The back of an android's skull must open for service. Behind it are circuit boards, plugs and a fan. Design the cover.

Head datum, mm: x right, y to the crown, z toward the face.

- It meets the face shell's rim at z = 79.5. The rim's outside is about 70 from the middle at each side and at y = 104 over the crown. The nape stays open below y = −35.
- M3 threads in the shell, facing outward: y = 8 and 52, z = 72, each side, their faces about 66 from the middle.
- Wiring reaches back to about z = 6 near y = 10.
- A 25 mm fan stands at x = 0, y = 52, blowing along z.
- Two 1.6 mm fan leads come out over the right rim near y = 38.
- Rounded like a head, and no further back than z = −5.
- The plugs should be visible without opening it.
- Head laid on its back: 30 N.
- 30 a year.

A large, smooth, thin bowl at 30 a year is a job for vacuum forming: one plug as a tool, and sheet as the material. Clear PETG forms easily, is tough, and shows the plugs behind it.

Forming asks for a shape that leaves its plug. The bowl is 79 mm deep, narrows by 5 % toward the back, and has no undercut. The wall is 1.8 mm on average. Forming stretches the sheet to a little over twice its area, so it starts at 4 mm. The back stays thicker and the flanks come out thinner, which is to be measured on the first piece. The plug shapes the inside, so even a back of the full 4 mm would end at z = −2.2. Its rim stops 0.2 mm short of the shell, so the screws draw the flanks in and the edges don't fight.

The inside comes to within 2 mm of z = 0 near y = 30, which leaves room for the wiring. Four 3.4 mm holes in the flanks take the screws. Over the fan are 19 vents of 3 mm, one in the middle and two rings of 6 and 12; each is too small for a finger. A round notch of 12 mm in the right rim lets the fan's leads out.

Holes and notch are cut after forming. How far the bowl gives under 30 N is to be tested.

CAD program (FreeCAD, mm):

```python
"""Rear cover."""

import math
import FreeCAD as App
import Part
from FreeCAD import Vector

RIB_STEPS = (0, 0.08, 0.163, 0.252, 0.352, 0.47, 0.62, 0.8, 1)
COVER_Z = 79.3
COVER_WALL = 1.8
COVER_DRAFT = 0.05
COVER_ROWS = [(103.7, COVER_Z, 69.2, 42, 2.2), (101, 58, 69.6, 38, 2.4), (92, 34, 69.7, 33, 2.7), (76, 14, 69.6, 27, 3), (54, 3, 69.1, 20, 3.2),
              (30, 0, 68.1, 10, 3.4), (5, 3, 66.6, -4, 3.6), (-16, 8.5, 64.5, -19, 3.6), (-35, 19, 63, -35, 3.2)]
COVER_TABS = (8, 52)
COVER_SCREW_Z = 72
SHEET = 2
WALL_X = 48
WALL_OUT = WALL_X + SHEET
FAN_Y = 52
VENT_D, VENT_RINGS = 3, ((5.5, 6), (11, 12))
LEAD_NOTCH = (38, COVER_Z - 3.5, 12)  # y, z and diameter, in the cover's right rim: the slack of the fan's leads lies out behind the temple
X = Vector(1, 0, 0)


def sind(angle):
    return math.sin(math.radians(angle))


def cosd(angle):
    return math.cos(math.radians(angle))


def ring_of(circle, angles):
    return [(circle / 2 * cosd(a), circle / 2 * sind(a)) for a in angles]


def ease(a, b, t):
    """0 at a, 1 at b, smooth between."""
    t = min(max((t - a) / (b - a), 0), 1)
    return t * t * (3 - 2 * t)


def between(rows, t):
    """The values of a table at t, on a smooth curve through its rows."""
    t = min(max(t, rows[0][0]), rows[-1][0])
    k = min(sum(r[0] <= t for r in rows), len(rows) - 1) - 1
    a, b = rows[k], rows[k + 1]
    h, f = b[0] - a[0], (t - a[0]) / (b[0] - a[0])

    def slope(j, i):
        return (rows[j + 1][i] - rows[j - 1][i]) / (rows[j + 1][0] - rows[j - 1][0]) if 0 < j < len(rows) - 1 else 0
    return [a[i] + (b[i] - a[i]) * ease(0, 1, f) + h * f * (1 - f) * ((1 - f) * slope(k, i) - f * slope(k + 1, i)) for i in range(1, len(a))]


def spline(points, places):
    """Points on the natural cubic spline through evenly numbered points."""
    last, bend = len(points) - 1, [(0, 0, 0)] * len(points)
    for _ in range(14):
        for k in range(1, last):
            bend[k] = tuple((6 * (a - 2 * b + c) - p - q) / 4 for a, b, c, p, q in zip(*points[k - 1:k + 2], bend[k - 1], bend[k + 1]))
    out = []
    for place in places:
        k = min(max(int(place), 0), last - 1)
        t, s = place - k, 1 - place + k
        out.append(tuple(s * a + t * b + ((s ** 3 - s) * p + (t ** 3 - t) * q) / 6 for a, b, p, q in zip(points[k], points[k + 1], bend[k], bend[k + 1])))
    return out


def running(steps):
    """Running total of the steps, from 0."""
    run = [0]
    for step in steps:
        run.append(run[-1] + step)
    return run


def head_rib(y, z, half, rim_y, full, rim_z):
    """A quarter of a full oval, from the middle line to the rim."""
    fine = []
    for k in range(401):
        t = k * math.pi / 800
        f = abs(math.cos(t)) ** (2 / full)
        fine.append((half * math.sin(t) ** (2 / full), rim_y + (y - rim_y) * f, rim_z + (z - rim_z) * f))
    run = running(math.dist(a, b) for a, b in zip(fine, fine[1:]))
    table = [(s, *p) for s, p in zip(run, fine)]
    return [tuple(between(table, step * run[-1])) for step in RIB_STEPS]


def whole(left, right):
    return [(-x, y, z) for x, y, z in left[:0:-1]] + right


def even(first, last, count):
    return [first + (last - first) * k / count for k in range(count + 1)]


def net(rows, columns, ribs):
    across = [spline(rib, columns) for rib in ribs]
    return list(zip(*(spline(line, rows) for line in zip(*across))))


def knots(grid):
    """Across and down a grid, from 0 to 1, by the mean distances in it."""
    def along(lines):
        run = running(sum(math.dist(line[k], line[k + 1]) for line in lines) for k in range(len(lines[0]) - 1))
        return [s / run[-1] for s in run]
    return along(grid), along(list(zip(*grid)))


def poles(line, at):
    """Control points of the cubic curve that runs through a line of points at its knots."""
    steps = [b - a for a, b in zip(at, at[1:])]
    inner = [tuple(b + (h * h * (b - a) / g - g * g * (c - b) / h) / (3 * (g + h)) for a, b, c in zip(*line[k:k + 3])) for k, (g, h) in enumerate(zip(steps, steps[1:]))]

    def near(end, pole, g, h):
        return tuple(a + (b - a) * g / (2 * g + h) for a, b in zip(end, pole))
    return [line[0], near(line[0], inner[0], *steps[:2]), *inner, near(line[-1], inner[-1], *steps[:-3:-1]), line[-1]]


def surface_of(points, u_knots, v_knots, u_degree=3):
    """The B-spline surface with these control points, cubic along v."""
    u_mults = [u_degree + 1] + [1] * (len(u_knots) - 2) + [u_degree + 1]
    v_mults = [4] + [1] * (len(v_knots) - 2) + [4]
    surface = Part.BSplineSurface()
    surface.buildFromPolesMultsKnots(points, u_mults, v_mults, u_knots, v_knots, False, False, u_degree, 3)
    return surface


def sheet(grid, like=None):
    """One smooth surface through a grid of points, with the knots of that grid or of one that it lies under."""
    across, down = knots(like or grid)
    rows = [poles(row, across) for row in grid]
    columns = [poles(column, down) for column in zip(*rows)]
    return surface_of([[Vector(*point) for point in row] for row in zip(*columns)], down, across)


def band(a, b, at):
    """The ruled surface between two borders, given by their control points."""
    return surface_of([a, b], [0.0, 1.0], at, 1)


def slab(top, bottom):
    """The solid between two grids of points."""
    across, down = knots(top)
    a, b = sheet(top), sheet(bottom, top)
    p, q = a.getPoles(), b.getPoles()
    surfaces = [a, b]
    for k in (0, -1):
        surfaces.append(band(p[k], q[k], across))
        surfaces.append(band([row[k] for row in p], [row[k] for row in q], down))
    shell = Part.makeCompound([surface.toShape() for surface in surfaces])
    shell.sewShape()
    return Part.makeSolid(shell)


def meet(surface, start, way):
    """Where a ray from inside the head meets a surface, and the outward normal there."""
    hit = Part.LineSegment(start, start + way * 100).intersectCS(surface)[0][0]
    point = Vector(hit.X, hit.Y, hit.Z)
    normal = surface.normal(*surface.parameter(point))
    return point, normal * math.copysign(1, normal.dot(way))


def cover_grid(wall=0):
    """The rear cover's outer face, or the one a wall further in."""
    lines = []
    for k, (y, z, half, rim_y, full) in enumerate(COVER_ROWS):
        a, b = COVER_ROWS[max(k - 1, 0)], COVER_ROWS[min(k + 1, len(COVER_ROWS) - 1)]
        slope = math.atan2(a[1] - b[1], a[0] - b[0]) if k else math.pi / 2
        dy, dz = (wall * math.sin(slope), wall * math.cos(slope)) if y != rim_y else (0, wall / math.cos(slope))
        rib = head_rib(y - dy, z + dz, half - wall, rim_y, full, COVER_Z)
        rib = [(x * (1 - COVER_DRAFT * (COVER_Z - z) / COVER_Z), y, z) for x, y, z in rib]
        lines.append(whole(rib, rib))
    return net(even(0, len(lines) - 1, 24), even(0, 16, 32), lines)


def cover_screws(grid):
    """Places on the cover's outer face, each with its outward normal."""
    outer = sheet(grid)
    return [meet(outer, Vector(0, y, COVER_SCREW_Z), X * side) for side in (-1, 1) for y in COVER_TABS]


def vents():
    return [(0, FAN_Y)] + [(x, FAN_Y + y) for radius, count in VENT_RINGS for x, y in ring_of(2 * radius, even(0, 360, count)[:-1])]


outside = cover_grid()
part = slab(outside, cover_grid(COVER_WALL))
part = part.cut([Part.makeCylinder(VENT_D / 2, 14, Vector(x, y, -1)) for x, y in vents()])
part = part.cut([Part.makeCylinder(1.7, 6, point - normal * 4, normal) for point, normal in cover_screws(outside)])
notch_y, notch_z, notch_d = LEAD_NOTCH
part = part.cut(Part.makeCylinder(notch_d / 2, 80 - WALL_OUT, Vector(WALL_OUT, notch_y, notch_z), X))

result = part
Part.show(result)
```
